Needed: 60 a year of a holder for the two bearings of a small hypoid pinion, so that the pinion can be set on the bench and fitted to a robot's elbow as one unit.

Distances run from the joint between two housings, positive toward the pinion's head.

- Elbow side: a bore 50 mm across and 39 mm deep.
- Motor side: a recess 56 mm across and 5 mm deep, then a chamber 51.75 mm across. A gear wheel's face turns at -15 mm.
- Taper roller bearings, 17 × 40 × 13.25 mm: one lies from -5 to 8.25 mm, the other from 23 to 36.25 mm, with the backs of their outer rings at -5 and 36.25 mm.
- A 0.5 mm shim lies beyond the second ring and sets the gear mesh.
- A threaded ring, M42 × 1.5 and 6 mm thick, presses on the first outer ring from the wheel's side.
- Pinion thrust reaches 3 kN either way.

The bearings, shim and threaded ring all go in from the wheel's end, so one turned bush can hold them. I make it from C45 bar. At this volume turning needs no special tooling.

The outside is 49.95 mm, a slip fit in the elbow. A flange 55.9 mm across and 5 mm thick fills the recess up to the joint. The two housings trap it there, and it passes thrust to them in both directions.

Inside, the 40 mm bore leaves a wall of 5 mm. It ends at 36.75 mm, just past the shim, in a shoulder 1.75 mm thick with a 33 mm opening. At 3 kN the shoulder's shear is 3,000 / (π × 40 × 1.75) = 14 MPa.

The M42 × 1.5 thread is 8 mm long. Its crests leave 40.4 mm, so the bearings pass through it. The bush starts at -12 mm, 3 mm clear of the wheel, and ends at 38.5 mm, 0.5 mm short of the bore's floor.

The model, in build123d:

```python
"""Pinion carrier. z runs toward the pinion's head; the joint between the two housings lies at z = 44 mm."""

import math
from build123d import *

FOREARM_LENGTH = 835
FOREARM_FRONT = -608
GEAR_CASE_L = 44
WRIST_REAR = FOREARM_LENGTH + FOREARM_FRONT - GEAR_CASE_L
WRIST_PINION_FRONT = 64
PINION_BEARING = (17, 40, 13.25)
SHIM = 0.5
PLAY = 0.05
WAYS = {"+X": (1, 0, 0), "-X": (-1, 0, 0), "+Y": (0, 1, 0), "-Y": (0, -1, 0), "+Z": (0, 0, 1), "-Z": (0, 0, -1)}


def spot(way, level, point=(0, 0)):
    """A place on the face at level that looks that way; point is (y, z) on an X face, (x, z) on a Y face and (x, y) on a Z face."""
    at = list(point)
    at.insert("XYZ".index(way[1]), level)
    return Plane(at, x_dir=(0, 1, 0) if way[1] == "X" else (1, 0, 0), z_dir=WAYS[way]).location


NUT_Z = 33
NUT_T = 6
NUT_THREAD = 42
NUT_BORE = 33
PINION_NECK = {"J4": 67, **dict.fromkeys(("J5", "J6"), WRIST_REAR + GEAR_CASE_L - WRIST_PINION_FRONT - PINION_BEARING[2])}  # where its front bearing starts
CARRIER_D, CARRIER_FLANGE, CARRIER_END = 50, (56, 5), 82.5


def profile(outline, axis, level):
    """The outline, with its corners rounded, as a face square to an axis."""
    corners = [spot("+" + axis, level, corner[:2]).position for corner in outline]
    bends = []
    for before, here, after, (_, _, radius) in zip([corners[-1], *corners], corners, [*corners[1:], corners[0]], outline):
        a, b = (before - here).normalized(), (after - here).normalized()
        half = math.radians(a.get_angle(b)) / 2
        run = radius / math.tan(half)
        bends.append((here + a * run, here + (a + b).normalized() * (radius / math.sin(half) - radius), here + b * run))
    edges = []
    for bend, following in zip(bends, [*bends[1:], bends[0]]):
        if (bend[0] - bend[2]).length > 1e-6:
            edges.append(Edge.make_three_point_arc(*bend))
        if (bend[2] - following[0]).length > 1e-6:
            edges.append(Edge.make_line(bend[2], following[0]))
    face = Face(Wire(edges))
    return face if face.normal_at().dot(Vector(WAYS["+" + axis])) > 0 else -face


def turned(section, edge=0.5):
    """A solid of revolution about z from its (radius, z) corners; square outside corners are broken by edge, and a third number rounds a corner."""
    points = [Vector(*corner[:2]) for corner in section]
    sense = sum(a.cross(b).Z for a, b in zip(points, [*points[1:], points[0]]))
    outline = []
    for before, here, after, corner in zip([points[-1], *points], points, [*points[1:], points[0]], section):
        a, b = here - before, after - here
        size = min(edge, 0.3 * a.length, 0.3 * b.length)
        if len(corner) == 2 and size >= 0.25 and here.X > 0 and a.cross(b).Z * sense > 0 and abs(a.dot(b)) < 1e-6:
            outline += [(p.X, p.Y, 0) for p in (here - a.normalized() * size, here + b.normalized() * size)]
        else:
            outline.append((*corner, 0)[:3])
    with BuildPart() as part:
        revolve(profile(outline, "Y", 0), axis=Axis.Z)
    return part.part


def stepped(start, outside, inside=()):
    """The section of a turned piece: outside and inside are (diameter, up to z) from start onward."""
    def side(steps):
        levels = [start, *(z for _, z in steps)]
        return [(d / 2, z) for (d, _), pair in zip(steps, zip(levels, levels[1:])) for z in pair]
    return side(outside) + side(inside or [(0, outside[-1][1])])[::-1]


shoulder = PINION_NECK["J4"] + PINION_BEARING[2] + SHIM
outside = [(CARRIER_D - PLAY, GEAR_CASE_L - CARRIER_FLANGE[1]), (CARRIER_FLANGE[0] - 0.1, GEAR_CASE_L), (CARRIER_D - PLAY, CARRIER_END)]
with BuildPart() as carrier:
    add(turned(stepped(NUT_Z - 1, outside, [(NUT_THREAD, NUT_Z + NUT_T + 1), (PINION_BEARING[1], shoulder), (NUT_BORE, CARRIER_END)])))

result = carrier.part
```
